Two drone batteries must sit firmly on top of a plastic tank, yet come out by hand in the field. Each is 142 x 94 x 81 mm and weighs 1.88 kg; they lie side by side, lengthways, centred at x = -2, y = 0. The tray in the tank is 183 mm long, from x = -93 to 90, and 204 mm wide. Four M3 inserts stand 2 mm proud of its floor at x = -79 and 76, y = ±62. Two straps, 20 mm wide and 1.5 mm thick, go round both batteries at x = 42 and -46 and need something to pull against. Thrust can press the batteries down with 173 N in all, when the tank is empty: the six rotors then lift 15.3 kg with 702 N, and the batteries are 3.76 kg of that. Rain and spray collect in the tray. Volume is 5,000 a year.

The straps need a rigid base that they can pass under. A flat plate on the four inserts gives it: the 2 mm below it lets the 1.5 mm straps through. I make the plate 188 mm wide, exactly the two batteries, so the straps run straight up their sides.

Its length of 169 mm leaves 7 mm at each end of the tray. The screws stand beyond the batteries' ends, so their heads don't touch the packs. The holes are 3.6 mm, which allows for inserts that sit a little off place in the plastic.

The material is 2 mm 5052-H32 sheet, anodised against fertiliser. Fourteen slanting slots, 62 x 6 mm, take out about 16% of the metal and let water through to the tray. With so many slots, laser cutting needs no tool and suits 5,000 a year.

The model, in CadQuery:

```python
"""Battery plate."""

import cadquery as cq

SIDES = (1, -1)
M3_COARSE = 3.6
TRAY = (-93, 90)
PACK = (142, 94, 81)
PACK_X = -2
SHELF_T = 2
SHELF_SCREWS = [(x, s * 62) for x in (-79, 76) for s in SIDES]


plate = (
    cq.Workplane("XY", origin=(sum(TRAY) / 2, 0, 0))
    .box(TRAY[1] - TRAY[0] - 14, 2 * PACK[1], SHELF_T, centered=(True, True, False))
    .edges("|Z")
    .fillet(8)
    .faces(">Z")
    .workplane(origin=(0, 0, 0))
    .pushPoints(SHELF_SCREWS)
    .hole(M3_COARSE)
)

for side in SIDES:
    plate = (
        plate.faces(">Z")
        .workplane(origin=(0, 0, 0))
        .pushPoints([(PACK_X + 17 * k, side * 42) for k in range(-3, 4)])
        .slot2D(62, 6, side * 65)
        .cutThruAll()
    )

result = plate
```
